- One of two fingers with which a robot's gripper holds small turned and milled parts.
- Datum: the gripper's centre plane and the top of its jaws, with the jaws open.
- Jaw: a lug 16 mm wide, 6 mm thick and 16.8 mm high, its inner face 30 mm from the centre plane. It has plain holes for M4 at heights of 4.5 and 12.5 mm, with screws from outside.
- Each jaw closes by 10 mm.
- A rubber pad, 18 × 44 × 1 mm, will be glued on. The pads must stand 40 mm apart when open.
- Work is held between 40 and 75 mm above the jaws.
- Grip: 100 N on each finger.
- Coolant and chips; low mass helps the arm.
- 20,000 a year.

Forty millimetres between 1 mm pads puts the finger's inner face 21 mm from the centre. The lug's face is at 30 mm, which leaves 9 mm of metal at the root. The M4 threads go right through it, and the screws come in through the lug.

Above the lug the finger steps out to 15 mm, flush with the lug's back. From 20 mm up it tapers to 8 mm at the tip, since the bending moment falls to nothing there. It is 80 mm long and 20 mm wide, so the pad covers 35 to 79 mm with 1 mm to spare all round its end.

The weakest place is the 9 mm root at the upper screw, where the hole leaves 16 mm of width. With the grip at the pad's far end, 100 N × 66.5 mm on 16 × 9 mm gives at most 31 MPa, easy for 6061-T6. Flat bar and straight faces suit milling, in three set-ups. Tumbling rounds the edges, and anodising resists coolant and wear.

The model, in build123d:

```python
"""Finger. x runs outward from its inner face, which lies 21 mm from the gripper's centre plane; y runs up from the top of the jaws, and z across the width from its middle."""

import math
from collections import namedtuple
from build123d import *

STOCK = 1.5
LEAD_IN = 0.5
FINGER_L = 80
FINGER_W = 20
FINGER_T = 15
FINGER_TIP = 8
JAW_LUG_T, JAW_LUG_H, JAW_SCREWS = 6, 17, (4.5, 12.5)  # each finger is rebated for its jaw's lug
PITCH = {2.5: 0.45, 3: 0.5, 4: 0.7, 5: 0.8, 6: 1, 8: 1, 10: 1.5, 12: 1}  # M8 and M12 are the fine threads of plugs and fittings
SIDE = Plane.XZ  # a sketch on it reads (x, z); its normal is -y


def polar(r, angle, u=0, v=0):
    return u + r * math.cos(math.radians(angle)), v + r * math.sin(math.radians(angle))


def corners(w, h, u=0, v=0):
    return [(u + a * w / 2, v + b * h / 2) for a, b in ((1, 1), (-1, 1), (-1, -1), (1, -1))]


def oblong(w, h, r, u=0, v=0):
    """The circles of a rounded rectangle."""
    return [(*p, r) for p in corners(w - 2 * r, h - 2 * r, u, v)]


def outline(circles, grow=0):
    """The face within a band drawn round the circles."""
    circles = [(u, v, r + grow) for u, v, r in circles]
    pairs = list(zip(circles, circles[1:] + circles[:1]))
    normals = [math.degrees(math.atan2(b[1] - a[1], b[0] - a[0]) - math.acos((a[2] - b[2]) / math.dist(a[:2], b[:2]))) for a, b in pairs]
    edges = []
    for k, (a, b) in enumerate(pairs):
        start, turn = normals[k - 1], (normals[k] - normals[k - 1]) % 360
        edges.append(Edge.make_three_point_arc(*(polar(a[2], start + turn * f, *a[:2]) for f in (0, 0.5, 1))))
        edges.append(Edge.make_line(polar(a[2], normals[k], *a[:2]), polar(b[2], normals[k], *b[:2])))
    return Face(Wire(edges))


def slab(circles, levels, plane=SIDE, ruled=True):
    """A loft of one outline through levels (height above the plane, growth)."""
    if len(levels) == 2 and levels[0][1] == levels[1][1]:
        return Solid.extrude(plane.offset(levels[0][0]) * outline(circles, levels[0][1]), plane.z_dir * (levels[1][0] - levels[0][0]))
    return Solid.make_loft([plane.offset(h) * outline(circles, grow).outer_wire() for h, grow in levels], ruled)


def rod(d, start, end, end_d=None):
    """A cylinder or cone between two points."""
    way = Vector(end) - Vector(start)
    at = Plane(start, z_dir=way)
    return Solid.make_cone(d / 2, end_d / 2, way.length, at) if end_d else Solid.make_cylinder(d / 2, way.length, at)


def block(xs, ys, zs):
    return Solid.make_box(*(abs(b - a) for a, b in (xs, ys, zs)), Plane((min(xs), min(ys), min(zs))))


Flat = namedtuple("Flat", "name us vs level")
Seat = namedtuple("Seat", "name at top steps cored", defaults=(True,))  # steps: diameter, level of its floor, whether it is a fit
Pocket = namedtuple("Pocket", "name at w h r top bottom outside", defaults=[False])
Slot = namedtuple("Slot", "name ends d top depth")
Drilled = namedtuple("Drilled", "name places d top depth kind", defaults=("through",))  # through, counterbore, reamed, dowel (reamed blind), or bored from a cored hole
Tapped = namedtuple("Tapped", "name places m top depth through", defaults=(False,))
BackChamfer = namedtuple("BackChamfer", "name places d level length angle")  # at the far mouth of a through hole
POINT, JIG_POINT = math.tan(math.radians(20)), math.tan(math.radians(31))  # a 140 and a 118 degree drill


def on(side, at, level, spin=0):
    """The place on a side of a piece, with z pointing outward."""
    k, sign = "XYZ".index(side[1]), 1 if side[0] == "+" else -1
    origin, normal = [*at[:k], sign * level, *at[k:]], [sign * (i == k) for i in range(3)]
    return Plane(origin, x_dir=(0, 1, 0) if k == 0 else (1, 0, 0), z_dir=normal).location * Rot(0, 0, spin)


def spun(points):
    """The solid that a closed profile of (radius, z) sweeps about z."""
    return Solid.revolve(Face(Wire.make_polygon([(r, 0, z) for r, z in points])), 360, Axis.Z)


def seat_room(seat, stock=0):
    """What a stepped bore takes away; with stock, what its core leaves free in the casting."""
    top = seat.top + 2 * STOCK
    points, mouth = [(0, top)], seat.top
    for k, (d, floor, fit) in enumerate(seat.steps):
        r, floor = d / 2 - stock, floor + stock * (k < len(seat.steps) - 1)
        lead = [(r + LEAD_IN, top), *[(r + LEAD_IN, mouth)] * (k == 0), (r, mouth - LEAD_IN)]
        points += [*(lead if fit and not stock else [(r, top)]), (r, floor)]
        top = mouth = floor
    return spun([*points, (0, top)])


def tap_drill(hole):
    """Diameter and full depth of the drill under a thread."""
    return hole.m - PITCH[hole.m], hole.depth + (2 * PITCH[hole.m] + 0.2 if hole.through else 2 * PITCH[hole.m])


def blind_hole(d, depth, drill, deep, point=POINT):
    """A tapped or reamed hole, and the drilled one that runs on under it."""
    return spun([(0, 0), (d / 2, 0), (d / 2, -depth), (drill / 2, -depth), (drill / 2, -deep), (0, -deep - point * drill / 2)])


def cutters(side, cut):
    if isinstance(cut, Flat):
        ends = [on(side, at, level).position for at, level in zip(zip(cut.us, cut.vs), (cut.level, cut.level + 5 * STOCK))]
        return [block(*zip(*ends))]
    if isinstance(cut, Seat):
        return [on(side, cut.at, 0) * seat_room(cut)]
    if isinstance(cut, Pocket):
        return [slab(oblong(cut.w, cut.h, cut.r), [(cut.bottom, 0), (cut.top + STOCK, 0)], Plane(on(side, cut.at, 0)))]
    if isinstance(cut, BackChamfer):
        wide = cut.d + 2 * (cut.length + LEAD_IN) * math.tan(math.radians(cut.angle))
        return [on(side, at, cut.level) * rod(wide, (0, 0, -LEAD_IN), (0, 0, cut.length), cut.d) for at in cut.places]
    if isinstance(cut, Slot):
        mouth = Plane(on(side, CENTRE, cut.top))
        ends = [mouth.to_local_coords(on(side, at, cut.top).position) for at in cut.ends]
        return [slab([(end.X, end.Y, cut.d / 2) for end in ends], [(-cut.depth, 0), (STOCK, 0)], mouth)]
    if isinstance(cut, Drilled) and cut.kind == "dowel":
        shape = blind_hole(cut.d, cut.depth, cut.d - 0.2, cut.depth + 1)
    elif isinstance(cut, Drilled):
        shape = rod(cut.d, (0, 0, 2 * STOCK * (cut.kind == "counterbore")), (0, 0, -cut.depth - 0.5 * (cut.kind == "through")))
    else:
        d, deep = tap_drill(cut)
        shape = rod(cut.m, (0, 0, 0), (0, 0, -deep)) if cut.through else blind_hole(cut.m, cut.depth, d, deep)
    return [on(side, at, cut.top) * shape for at in cut.places]


def jig_drill(hole):
    """Diameter and full depth of a jig's drill."""
    return (hole.d - PITCH[hole.d], hole.depth + 2 * PITCH[hole.d]) if hole.tapped else (hole.d, hole.depth)


def machine(cuts, jigged=()):
    """Takes the listed faces, seats, pockets and holes out of the piece that is being built."""
    for side, features in cuts.items():
        for cut in features:
            add(cutters(side, cut), mode=Mode.SUBTRACT)
    for hole in jigged:
        d, deep = jig_drill(hole)
        shape = blind_hole(hole.d, hole.depth, d, deep, JIG_POINT) if hole.tapped else spun([(0, STOCK), (d / 2, STOCK), (d / 2, -deep), (0, -deep - JIG_POINT * d / 2)])
        add([seat * shape for seat in hole.seats], mode=Mode.SUBTRACT)


CENTRE = (0, 0)
FINGER_OUTLINE = [(0, 0), (FINGER_T, 0), (FINGER_T, FINGER_L / 4), (FINGER_TIP, FINGER_L), (0, FINGER_L)]
FINGER_CUTS = {"+X": [Flat("rebate", (0, JAW_LUG_H), (-FINGER_W / 2, FINGER_W / 2), FINGER_T - JAW_LUG_T),
                      Tapped("jaw screws", [(y, 0) for y in JAW_SCREWS], 4, FINGER_T - JAW_LUG_T, FINGER_T - JAW_LUG_T, True)]}

with BuildPart() as finger:
    with BuildSketch():
        Polygon(*FINGER_OUTLINE, align=None)
    extrude(amount=FINGER_W / 2, both=True)
    machine(FINGER_CUTS)

result = finger.part
```
